Between the stator and the rear end of a 55 mm square servo motor, this section carries a holding brake of 1.7 Nm and keeps hose water out. From its front joint face, with plus to the rear: the stator housing offers a 51 mm socket, 4.3 deep; stator resin ends at -5.65; the brake magnet, 45.96 mm across, must be centred with its front face at -1 and held by three M3 screws on a 40 mm circle at 90°, 210° and 330°; its plates behind are 45.4 mm across; and the rear housing's 50.96 mm spigot enters 4 mm at the rear face, 27.5. Three wiring ducts, 12.7 mm wide and 18 to 22.5 mm from the axis, pass right through at 30°, 150° and 270°, as do the motor's shaft, 11.8 mm across here, on the axis and four M3 tie screws at (±23.2, 16.3) and (±16.3, -23.2); the yearly need is 6,000.

At 6,000 a year, a drafted box with windows and pockets suits die casting in A380, with only the joints and the magnet's seat turned.

The wall that carries the magnet sits inside the front spigot, from -4 to -1, so it adds no length. A 46 mm pilot, 1.5 mm long, centres the magnet. Only 1.65 mm is free between wall and resin, too little for a 3 mm cap head, so the three screws are countersunk.

Three windows, 13.8 mm wide at the rear, let the ducts through. Behind the seat the room is at least 46.6 mm across, so it clears the brake plates by 0.6 mm or more all round. The spigot carries an O-ring groove 1.5 mm wide. Cored slots beside the 3.6 mm tie holes, from both faces, keep the corners' walls even.

The model, in build123d:

```python
"""Brake housing."""

from functools import cache
from math import cos, radians, sin, tan
from build123d import *

SIDE = 55.0
CAST_CORNER_R = 5.5
HALF = SIDE / 2
BRAKE_HOUSING_L = 27.5
STOCK, LEAD_IN = 0.5, 0.5  # machining stock on castings; chamfer on spigots and their sockets
LONG_DRAFT = 0.6
CORE_DRAFT = 2.0
CAST_FILLET, CORE_TIP_R = 1.0, 0.6
CLEAR_R = 40.0  # a turned face runs out beyond the corners
MID_SPIGOT_D = 51.0
SPIGOT_L = 4.0
SPIGOT_PLAY = 0.04
SPIGOT_WALL, SOCKET_L = 2.2, 4.3
SEAL_DEPTH = 0.8
SEAL_W = 1.5
SEAL_LAND = 1.0
M3_CLEAR = 3.4
EDGE_BREAK = 0.3
TIE_WIDE = 23.2
TIE_NARROW = 16.3
TIE_CLEAR = 3.6
TIES = [(TIE_WIDE, TIE_NARROW), (-TIE_WIDE, TIE_NARROW), (-TIE_NARROW, -TIE_WIDE), (TIE_NARROW, -TIE_WIDE)]
THERMAL_ANGLE, LEAD_ANGLE, BRAKE_ANGLE = DUCT_ANGLES = [30, 150, 270]  # thermal, phase and brake leads each have a duct of their own
BRAKE_WALL_Z, BRAKE_SEAT_Z, BRAKE_PILOT_L, BRAKE_WALL_HOLE = -SPIGOT_L, -1.0, 1.5, 28.0
BRAKE_D = 46.0
BRAKE_PCD = 40.0
SINK_D = 6.8
BRAKE_SCREW_ANGLES = [60, 180, 300]  # from the duct of the brake's leads
WINDOW_AT, WINDOW_W, WINDOW_R = 17.6, 13.8, 23.2  # the ducts' windows in the brake housing's wall
CORED_D = 5.0
CORED_AT = 22.6
CORED_FROM = 18.8
SHORT_CORED_L = 10.5
CORED_L = 14.0


def polar(r, angle):
    return r * cos(radians(angle)), r * sin(radians(angle))


def lean(height, draft):
    """How far a drafted wall moves over a height."""
    return height * tan(radians(draft))


BRAKE_FIXINGS = [polar(BRAKE_PCD / 2, BRAKE_ANGLE + a) for a in BRAKE_SCREW_ANGLES]
BASE = (Align.CENTER, Align.CENTER, Align.MIN)


def half_section(points, rounded=(), radius=CAST_FILLET, plane=Plane.XZ):
    """A closed outline of (r, z) points to revolve; the corners listed in rounded get the casting fillet."""
    with BuildSketch(plane) as section:
        Polygon(*points, align=None)
        corners = [section.vertices().sort_by_distance((*points[k], 0))[0] for k in rounded]
        if corners:
            fillet(corners, radius)
    return section.sketch


def spigot_line(d, face, way):
    """The turned line of a spigot that stands on a joint face, from its tip out to the corners."""
    r, tip = (d - SPIGOT_PLAY) / 2, face + way * SPIGOT_L
    return [(r - 2 * LEAD_IN, tip + way * LEAD_IN), (r, tip - way * LEAD_IN), (r, face), (CLEAR_R, face)]


def spigot_waste(d, face, way):
    line = spigot_line(d, face, way)
    return half_section([*line, (CLEAR_R, line[0][1])])


def seal_groove(d, face, way):
    near, far = face + way * SEAL_LAND, face + way * (SEAL_LAND + SEAL_W)
    return half_section([(d / 2 - SEAL_DEPTH, near), (d / 2, near), (d / 2, far), (d / 2 - SEAL_DEPTH, far)])


def spigot_ring(d, face, way, length=SPIGOT_L):
    """The cast ring that a spigot is turned from."""
    r, skin, tip = d / 2 + STOCK, face + way * STOCK, face + way * length
    root = r + lean(length - STOCK, CORE_DRAFT)
    return half_section([(0, face), (root + 0.7, face), (root + 0.7, skin), (root, skin), (r, tip), (0, tip)], [3], 0.6)


def bore_waste(line):
    """All that lies between a bored line and the axis."""
    return half_section([(0, line[0][1]), *line, (0, line[-1][1])])


def cores(feet, depth):
    """Drafted core pins with rounded tips, standing on a sketch."""
    with BuildPart() as steel:
        extrude(feet, depth, taper=CORE_DRAFT)
        fillet(steel.edges().group_by(Axis.Z)[-1 if depth > 0 else 0], CORE_TIP_R)
    return steel.part


def corner_pockets(z, upper, more=0.0):
    """Cored slots beside the tie screws, which keep the walls of a casting's corners even."""
    middle, length = (CORED_FROM + CORED_AT) / 2, CORED_AT - CORED_FROM
    with BuildSketch(Plane.XY.offset(z)) as pockets:
        with Locations((CORED_AT, -middle), (-CORED_AT, -middle)):
            SlotCenterToCenter(length, CORED_D + 2 * more, rotation=90)
        if upper:
            with Locations((middle, CORED_AT), (-middle, CORED_AT)):
                SlotCenterToCenter(length, CORED_D + 2 * more)
    return pockets.sketch


ROOM_R = MID_SPIGOT_D / 2 - SPIGOT_WALL
BRAKE_SOCKET_LINE = [(MID_SPIGOT_D / 2 + 2 * LEAD_IN, BRAKE_HOUSING_L + LEAD_IN), (MID_SPIGOT_D / 2, BRAKE_HOUSING_L - LEAD_IN),
                     (MID_SPIGOT_D / 2, BRAKE_HOUSING_L - SOCKET_L), (ROOM_R - 1, BRAKE_HOUSING_L - SOCKET_L)]
BRAKE_SEAT_LINE = [(BRAKE_D / 2 + EDGE_BREAK / 2, BRAKE_SEAT_Z + BRAKE_PILOT_L),
                   (BRAKE_D / 2, BRAKE_SEAT_Z + BRAKE_PILOT_L - EDGE_BREAK), (BRAKE_D / 2, BRAKE_SEAT_Z),
                   (BRAKE_WALL_HOLE / 2 - 1, BRAKE_SEAT_Z)]


@cache
def cast_brake_housing():
    """The die casting: the parting lies on the rear face."""
    parting, step, floor = BRAKE_HOUSING_L + STOCK, BRAKE_SEAT_Z + BRAKE_PILOT_L, BRAKE_SEAT_Z + STOCK
    socket, ledge, hole = MID_SPIGOT_D / 2 - STOCK, BRAKE_HOUSING_L - SOCKET_L + STOCK, BRAKE_WALL_HOLE / 2
    pilot = BRAKE_D / 2 - STOCK
    with BuildPart() as casting:
        with BuildSketch(Plane.XY.offset(parting)):
            RectangleRounded(SIDE, SIDE, CAST_CORNER_R)
        extrude(amount=-(BRAKE_HOUSING_L + 2 * STOCK), taper=LONG_DRAFT)
        revolve(spigot_ring(MID_SPIGOT_D, 0, -1), Axis.Z)
        revolve(half_section([(0, parting), (socket, parting), (socket - lean(SOCKET_L, CORE_DRAFT), ledge),
                              (ROOM_R + lean(ledge - step, CORE_DRAFT), ledge), (ROOM_R, step),
                              (pilot, step), (pilot - STOCK, floor), (hole, floor),
                              (hole - lean(floor - BRAKE_WALL_Z, CORE_DRAFT), BRAKE_WALL_Z), (0, BRAKE_WALL_Z)],
                             [2, 6], 0.55), Axis.Z, mode=Mode.SUBTRACT)
        with BuildSketch(Plane.XY.offset(step)) as windows:
            with PolarLocations(WINDOW_AT, len(DUCT_ANGLES), BRAKE_ANGLE):
                Rectangle(HALF, WINDOW_W, align=(Align.MIN, Align.CENTER))
            Circle(WINDOW_R, mode=Mode.INTERSECT)
            fillet(windows.vertices(), CORE_TIP_R)
        extrude(amount=BRAKE_WALL_Z - step, taper=CORE_DRAFT, mode=Mode.SUBTRACT)
        add(cores(corner_pockets(parting, True), -CORED_L), mode=Mode.SUBTRACT)
        add(cores(corner_pockets(-STOCK, True), SHORT_CORED_L), mode=Mode.SUBTRACT)
    return casting.part


with BuildPart() as housing:
    add(cast_brake_housing())
    split(bisect_by=Plane.XY.offset(BRAKE_HOUSING_L), keep=Keep.BOTTOM)
    revolve(spigot_waste(MID_SPIGOT_D, 0, -1), Axis.Z, mode=Mode.SUBTRACT)
    revolve(seal_groove(MID_SPIGOT_D, 0, -1), Axis.Z, mode=Mode.SUBTRACT)
    revolve(bore_waste(BRAKE_SOCKET_LINE), Axis.Z, mode=Mode.SUBTRACT)
    revolve(bore_waste(BRAKE_SEAT_LINE), Axis.Z, mode=Mode.SUBTRACT)
    with Locations(*TIES):
        Cylinder(TIE_CLEAR / 2, BRAKE_HOUSING_L, align=BASE, mode=Mode.SUBTRACT)
    with Locations(*[(x, y, BRAKE_WALL_Z) for x, y in BRAKE_FIXINGS]):
        Cylinder(M3_CLEAR / 2, BRAKE_SEAT_Z - BRAKE_WALL_Z, align=BASE, mode=Mode.SUBTRACT)
        Cone(SINK_D / 2, 0, SINK_D / 2, align=BASE, mode=Mode.SUBTRACT)

result = housing.part
```
